The oil damper of an artificial knee needs a rod between its piston and the eye on the knee's crank pin. Measured down from that pin, the eye's seat is at 16.5 mm, with an M8 × 1 thread 9 mm deep above it. The piston, 7 mm high and threaded M8 × 1 right through, has its top at 79.8 mm. Between them the rod slides up to 30 mm through a bronze guide (bored 10.05 mm, about 10 mm once it is pressed into its gland), a nitrile seal and a wiper, which are pushed on from the eye's end. It is pushed with up to 7.4 kN and gets wet outside the wiper. The order is for 300 a year.

The guide asks for a 10 mm shaft. I turn it from 42CrMo4, grind it, hard chrome it against rust and wear, and finish it to 9.96 mm. Eye and piston set its length between shoulders at 63.3 mm.

Buckling is no danger. Even if the whole 163 mm between the damper's pivots were this shaft, it would hold π² × 205,000 × 483 / 163² = 37 kN, five times the load.

Each end has an M8 × 1 thread and a shoulder that pulls up against its neighbour. A neck of 6.5 mm diameter and 1.6 mm width lets the threading tool run out. If the whole 7.4 kN went through a neck, the stress would be 222 MPa, which this steel carries.

The seals arrive over the eye's end, so the shaft tapers there at 15° for 1.5 mm and does not cut them.

The part in CadQuery (millimetres):

```python
"""Piston rod, upright along z: zero is the damper's lower pivot, and the crank pin is 162.8 mm above it."""

import math
import cadquery as cq

RUN = 0.04  # off a shaft that turns or slides
CENTRE_D = 2  # 60 degree centre holes
RELIEF, RELIEF_DROP = 1.6, 1.5  # thread relief: width, and how far under the thread's diameter
SEAL_LEAD, SEAL_LEAD_ANGLE = 1.5, 15  # the cone over which a rod enters its seals
CRANK_PIN, LOWER_PIVOT = (-21, 7), (-5, -155)
DAMPER_LENGTH = math.dist(CRANK_PIN, LOWER_PIVOT)
ROD_D = 10
ROD_THREAD = 8
PISTON_Z, PISTON_HEIGHT = 76, 7
EYE_DROP = 16.5
ROD_STUD = 7.5
ROD_TOP = DAMPER_LENGTH - EYE_DROP

low, neck = PISTON_Z + PISTON_HEIGHT, ROD_THREAD - RELIEF_DROP
lead = 0.7
top = ROD_TOP + ROD_STUD
rod_r, thread_r, neck_r = (ROD_D - RUN) / 2, ROD_THREAD / 2, neck / 2
drop = SEAL_LEAD * math.tan(math.radians(SEAL_LEAD_ANGLE))

rod = (
    cq.Workplane("XZ")
    .polyline([
        (0, PISTON_Z),
        (thread_r - lead, PISTON_Z),
        (thread_r, PISTON_Z + lead),
        (thread_r, low - RELIEF),
        (neck_r, low - RELIEF),
        (neck_r, low),
        (rod_r, low),
        (rod_r, ROD_TOP - SEAL_LEAD),
        (rod_r - drop, ROD_TOP),
        (neck_r, ROD_TOP),
        (neck_r, ROD_TOP + RELIEF),
        (thread_r, ROD_TOP + RELIEF),
        (thread_r, top - lead),
        (thread_r - lead, top),
        (CENTRE_D / 2, top),
        (0, top - CENTRE_D * math.sqrt(3) / 2),
    ])
    .close()
    .revolve(360, (0, 0, 0), (0, 1, 0))
)

result = rod
```
